Under the low handle of a carrying case the fingers would scrape the soft wall. This part covers that strip of wall and makes the handle look like one piece from end to end. 50,000 a year.

Datum: handle's middle on the wall; x along the handle, z off the wall. The handle's end housings begin at x = ±38 mm, 22 mm wide and 3 mm high there, with sides leaning in 3 degrees. Under each is a slot open toward the middle, 19 mm wide and 1.5 mm high, free as far as x = ±46 mm. The housings go on together with this part and are screwed down.

The grip above is 16.5 mm wide. Its lowest points are at z = 3.5 mm at rest and mustn't rub. Only fingertips, and now and then the grip pressed down, load the part; the wall backs it everywhere. It must come through rain and skin grease.

The housings can hold this part down, so it needs no screws of its own. Tongues 18.6 mm wide and 1.4 mm thick reach 7 mm under each housing, to x = ±45, and stop 1 mm short of the slot's end.

Between the housings the tray is 75.6 mm long, which leaves 0.2 mm of play at each end. It is 22 mm wide with sides leaning 3 degrees, to run on from the housings. The floor is 1.4 mm thick and clears the grip by 2.1 mm.

Along both sides a rim rises to z = 3, level with the housings' ends. The rims stand 17.1 mm apart at the floor, 0.3 mm clear of the grip on each side. Their top edges, outer and inner, and the corners at the floor are rounded to 0.7 mm. The fingers curl over the inner top edges under the grip, and would scrape on them if they were sharp. The rims' 2.2 mm wide tops and 1.6 mm high inner sides have room for these rounds.

It is injection moulded in glass-filled nylon, PA6-GF30. All faces draw one way, so a plain two-plate mould does, gated on a tongue where the mark is hidden.

CAD program (OpenSCAD, mm):

```openscad
// Handle tray. Lies under the grip from housing to housing; its rims carry on the ramps, which hold its tongues down.

$fn = 96;

RAMP = 38;
RAMP_TOE = 3;
HOUSING_W = 22;
HOUSING_LEAN = 3;
HOUSING_WALL = 1.5;
// the tray's floor, its play and its ends under the ramps
TRAY_T = 1.4;
TRAY_GAP = 0.2;
TONGUE = 7;
GRIP_W = 16.5;
GRIP_PLAY = 0.3;

eps = 0.01;

// how far a leaning wall moves sideways over a height
function lean(height) = height * tan(HOUSING_LEAN);

// arc of radius r that rounds corner p between its neighbours a and b
function fillet(a, p, b, r) =
    let (
        u = (a - p) / norm(a - p),
        v = (b - p) / norm(b - p),
        angle = acos(u * v),
        centre = p + (u + v) / norm(u + v) * r / sin(angle / 2),
        from = p + u * r / tan(angle / 2) - centre,
        start = atan2(from[1], from[0]),
        turn = sign(u[1] * v[0] - u[0] * v[1]) * (180 - angle),
        steps = ceil($fn / 4)
    )
    [for (i = [0 : steps])
        centre + r * [cos(start + turn * i / steps), sin(start + turn * i / steps)]];

// cross-section of the floor and its two rims
module tray_profile() {
    foot = HOUSING_W / 2;
    rim = foot - lean(RAMP_TOE);
    channel = GRIP_W / 2 + GRIP_PLAY;
    channel_top = channel + lean(RAMP_TOE - TRAY_T);
    corners = [
        [-foot, 0],
        [foot, 0],
        [rim, RAMP_TOE],
        [channel_top, RAMP_TOE],
        [channel, TRAY_T],
        [-channel, TRAY_T],
        [-channel_top, RAMP_TOE],
        [-rim, RAMP_TOE]
    ];
    // all long edges but those on the wall
    polygon([
        corners[0],
        corners[1],
        for (i = [2 : 7])
            each fillet(corners[i - 1], corners[i], corners[(i + 1) % 8], TRAY_T / 2)
    ]);
}

module tray() {
    end = RAMP - TRAY_GAP;
    low = -eps;
    high = RAMP_TOE + eps;
    intersection() {
        rotate([90, 0, 90])
            linear_extrude(2 * RAMP, center = true)
                tray_profile();
        // leaning ends
        rotate([90, 0, 0])
            linear_extrude(HOUSING_W + 2, center = true)
                polygon([
                    [-end + lean(low), low],
                    [end - lean(low), low],
                    [end - lean(high), high],
                    [-end + lean(high), high]
                ]);
    }
}

module tongues() {
    x = RAMP + TONGUE - HOUSING_WALL;
    y = HOUSING_W / 2 - (HOUSING_WALL + TRAY_GAP) - HOUSING_WALL;
    hull()
        for (sx = [-1, 1], sy = [-1, 1])
            translate([sx * x, sy * y, 0])
                cylinder(h = TRAY_T, r1 = HOUSING_WALL, r2 = HOUSING_WALL - lean(TRAY_T));
}

union() {
    tray();
    tongues();
}
```
